Two leads run inside a channel beam and come out at its open ends, where the cut steel would chafe them as the machine moves. Please design what protects and holds them, one at each end, so 600 a year.

The beam's inside is 36.3 mm wide. From the inner face of its back to the tips of its inturned lips is 52.2 mm. The 22.2 mm mouth between the lips faces down. The leads lie 29.4 mm below the inner face of the back, 8 mm either side of the centreline; one is 7 mm thick and the other 4 mm. Both already have larger plugs on, and they are laid in from below.

It must stay in place by itself under vibration and dust, and go in by hand.

It has to grip both beam and leads without a fastener, which points to soft rubber cut oversize. I use 8 mm EPDM strip and a steel-rule die. The outline is flat, and a die costs far less than a mould.

The piece is 38.3 mm wide and 53.2 mm high, 2 mm and 1 mm more than the space, so the walls squeeze it and it holds itself.

Closed holes would not pass the plugs. Instead two notches, 7 and 4 mm wide, run up from the lower edge to the tops of the leads. The leads slip in sideways, and when the rubber is pushed into the beam, the squeeze from the walls closes the notches on them. The notch ends are rounded to follow the leads.

CAD program (OpenSCAD, mm):

```openscad
// Grommet, as cut. The origin is on the beam's centreline at the height of the leads, 29.4 below the inner face of its back; y is up, z along the beam.

$fn = 96;
eps = 0.01;

STRUT = 41.3;
DEEP = 61.9;
WALL = 2.5;
LIP = 7.2;
HALF = STRUT / 2;
GANTRY_UNDER = 960;
GANTRY_TOP = GANTRY_UNDER + DEEP;
MOTOR_LEAD = 7;
SWITCH_LEAD = 4;
LEAD_Z = 990;
BEAM_LANE = 8;
GROMMET_TOP = GANTRY_TOP - WALL - LEAD_Z + 0.5;
GROMMET_UNDER = GANTRY_UNDER + LIP - LEAD_Z - 0.5;
GROMMET_HALF = HALF - WALL + 1;
THICK = 8;

// The full plate, with rounded corners.
module outline(under_radius = 2, top_radius = 3) {
    hull()
        for (side = [-1, 1]) {
            translate([side * (GROMMET_HALF - under_radius), GROMMET_UNDER + under_radius])
                circle(under_radius);
            translate([side * (GROMMET_HALF - top_radius), GROMMET_TOP - top_radius])
                circle(top_radius);
        }
}

// A slot for a lead of diameter d, open at the underside.
module lead_slot(x, d) {
    r = d / 2;
    corner = r - 0.5;
    translate([x, 0])
        hull() {
            for (side = [-1, 1])
                translate([side * (r - corner), r - corner])
                    circle(corner);
            translate([-r, GROMMET_UNDER - eps])
                square([d, 1]);
        }
}

linear_extrude(THICK, center = true)
    difference() {
        outline();
        lead_slot(-BEAM_LANE, MOTOR_LEAD);
        lead_slot(BEAM_LANE, SWITCH_LEAD);
    }
```
